One shaft serves as rotor core and output of a 4,500 rpm servo motor. Stations are from the mounting face, rearward positive.

- Output: 11 k6 from −23 to a square shoulder at 0; a 4 × 4 × 16 key from −20 to −4; an M4 thread in the end.
- Seal for a 12 mm shaft: 0.5 to 7.5.
- Front bearing: bore 12, from 9 to 21, held both ways, with a 12 × 1 circlip in front.
- Rotor parts: bore 14, slid on from the rear, from 29 to 110, driven by a 3 × 3 × 70 key centred at 69.5.
- Rear bearing: bore 10, from 121 to 129.
- Encoder: 1:3 taper socket, 7.5 mm at the rear end (133), 7 deep, with a central M3 screw.

The load is 400 N at −11.5, 150 N axial and 7 N m peak. Run-out at the encoder matters. Make 10,000 a year.

Every seat has to run true to the others, so the shaft is turned from bar and then ground between two 60° centres, one in each end. The rear centre is a short cone at the mouth of the encoder's taper.

At the front bearing the moment is 400 × 26.5 = 10,600 N mm, or 62 MPa in a 12 mm section. The circlip groove sees 55 MPa before its notch effect. Quenched and tempered 42CrMo4 has ample reserve and needs no further heat treatment for strength. The seal's track does need it. The bar is only about 30 HRC, and at the track's 2.8 m/s seal makers ask for at least 45, or the lip soon wears a groove and leaks. So the track, from 0.4 to 7.5, is induction-hardened to at least 45 HRC and then ground. The circlip groove starts only 0.4 mm behind it, so it is cut after hardening, lest its sharp corners crack in the quench.

That track is ground to 11.92 mm, so the bearing slides over it without scoring it. A 17 mm collar from 21 to 29 stops the front bearing on one side and the rotor parts on the other. The rotor seat is 13.97 mm, which leaves room for bonding compound. Behind it the shaft drops to 13 mm, then to the 10 mm bearing seat, so the rotor parts and the rear bearing slide on from the rear.

The part in CadQuery (millimetres):

```python
"""Shaft. 42CrMo4 as sold, about 30 HRC; the seal's track, from 0.4 to 7.5, is induction-hardened to at least 45 HRC.
Then the circlip's groove is cut, and all seats and the track are ground between the shaft's two centres."""

import math
import cadquery as cq

FLANGE_T = 9
NOSE_D, NOSE_L = 11, 23
KEY_W = 4
KEY_DEPTH = 2.5
KEYWAY_L = 19
KEY_FIT = 0.03  # interference in its P9 seat
HOUSING_L = 124
JOINT = FLANGE_T + HOUSING_L  # station of the shaft's rear end
M3 = 3
M3_CORE = 2.5
LEAD_IN = 0.5
FRONT_BEARING, FRONT_AT = (12, 19.5, 37, 12, 1), 9  # 6301: bore, inner ring, outside, width, chamfer
FRONT_END = FRONT_AT + FRONT_BEARING[3]
TRACK_D, TRACK_LEAD = 11.92, 0.2  # the seal's track, 12 h11 of DIN 3760: the bearing passes it without touching
CLIP_D = 11.5
CLIP_W = 1.1
SHEET, SHEETS, STACK_AT = 0.5, 150, 32
STACK_L = SHEET * SHEETS
STACK_END = STACK_AT + STACK_L
CORE_BORE = 14
RING_T = 3
BOND_GAP = 0.03  # packs and rings slide on, and are bonded with retaining compound
ROTOR_KEY_W = 3
ROTOR_KEYWAY_L = 74
ROTOR_KEY_DEPTH = 1.8
BEARING_FIT = 0.004  # interference: the middle of k5, under bearings with C3 clearance
COLLAR_D, SHOULDER_D, NOSE_TAP, NOSE_DRILL = 17, 13, 10, 13
NOSE_CENTRE, NOSE_RELIEF, NOSE_RELIEF_L = 6.7, 4.3, 3.2  # centre hole DIN 332 D, M4
TAPER_D, TAPER_L, TAPER, TAPER_PILOT, TAIL_TAP, TAIL_DRILL = 7.5, 7, 1 / 3, 5, 14.5, 16.5
TAIL_CENTRE, CENTRE_SLOPE = 8.5, math.tan(math.radians(30))  # a 60 degree cone before the encoder's taper
REAR_BEARING, REAR_AT = (10, 15.1, 26, 8, 0.4), JOINT - 12  # 6000


def turned(profile):
    """Revolves an outline of (radius, z) about z."""
    return cq.Workplane("XZ").polyline(profile).close().revolve(360, (0, 0), (0, 1))


def drilled(d, depth, core=None, core_depth=None):
    """A blind hole down from z = 0, with its drill's point: plain, or a thread of d over a deeper core hole."""
    core, core_depth = core or d, core_depth or depth
    step = [(d / 2, -depth), (core / 2, -depth)] if core < d else []
    return turned([(0, 0), (d / 2, 0), *step, (core / 2, -core_depth), (0, -core_depth - core / 2 / math.tan(math.radians(70)))])


FRONT_R, REAR_R, SEAT_R = (FRONT_BEARING[0] + BEARING_FIT) / 2, (REAR_BEARING[0] + BEARING_FIT) / 2, (CORE_BORE - BOND_GAP) / 2
COLLAR_END, SEAT_END, CLIP_AT = STACK_AT - RING_T, STACK_END + RING_T + 1, FRONT_AT - CLIP_W
ROTOR_KEY_AT, ROTOR_KEY_FLOOR = STACK_AT + STACK_L / 2, CORE_BORE / 2 - ROTOR_KEY_DEPTH
SHAFT_FRONT = [(NOSE_D / 2 - LEAD_IN, -NOSE_L), (NOSE_D / 2, LEAD_IN - NOSE_L), (NOSE_D / 2, 0), (TRACK_D / 2 - TRACK_LEAD, 0), (TRACK_D / 2, 2 * TRACK_LEAD),
               (TRACK_D / 2, FRONT_AT - LEAD_IN), (FRONT_R, FRONT_AT - LEAD_IN), (FRONT_R, FRONT_END), (COLLAR_D / 2 - 0.3, FRONT_END), (COLLAR_D / 2, FRONT_END + 0.3)]
SHAFT_BACK = [(COLLAR_D / 2, COLLAR_END), (SEAT_R, COLLAR_END), (SEAT_R, SEAT_END), (SHOULDER_D / 2, SEAT_END + 2), (SHOULDER_D / 2, REAR_AT), (REAR_R, REAR_AT),
              (REAR_R, JOINT - 0.3), (REAR_R - 0.3, JOINT)]
CONE_L = (TAIL_CENTRE - TAPER_D) / (2 * CENTRE_SLOPE - TAPER)
SHAFT_TAPER = [(TAIL_CENTRE / 2, JOINT), ((TAPER_D - TAPER * CONE_L) / 2, JOINT - CONE_L), ((TAPER_D - TAPER * TAPER_L) / 2, JOINT - TAPER_L)]  # 1:3, for the encoder
SHAFT_CENTRE = [(NOSE_CENTRE / 2, -NOSE_L), (NOSE_RELIEF / 2, (NOSE_CENTRE - NOSE_RELIEF) / 2 / CENTRE_SLOPE - NOSE_L), (NOSE_RELIEF / 2, NOSE_RELIEF_L - NOSE_L)]

shaft = (
    turned([(0, NOSE_RELIEF_L - NOSE_L), *reversed(SHAFT_CENTRE), *SHAFT_FRONT, *SHAFT_BACK, *SHAFT_TAPER, (0, JOINT - TAPER_L)])
    .cut(turned([(CLIP_D / 2, CLIP_AT), (COLLAR_D, CLIP_AT), (COLLAR_D, FRONT_AT), (CLIP_D / 2, FRONT_AT)]))
    .cut(drilled(4, NOSE_TAP, 3.3, NOSE_DRILL).rotate((0, 0, 0), (1, 0, 0), 180).translate((0, 0, -NOSE_L)))
    .cut(drilled(TAPER_PILOT, TAPER_L).translate((0, 0, JOINT)))
    .cut(drilled(M3, TAIL_TAP, M3_CORE, TAIL_DRILL).translate((0, 0, JOINT)))
)
for floor, middle, length, width in ((NOSE_D / 2 - KEY_DEPTH, -NOSE_L, 2 * KEYWAY_L, KEY_W), (ROTOR_KEY_FLOOR, ROTOR_KEY_AT, ROTOR_KEYWAY_L, ROTOR_KEY_W)):
    shaft = shaft.cut(cq.Workplane("YZ", origin=(floor, 0, middle)).slot2D(length, width - KEY_FIT, 90).extrude(width))

result = shaft
```
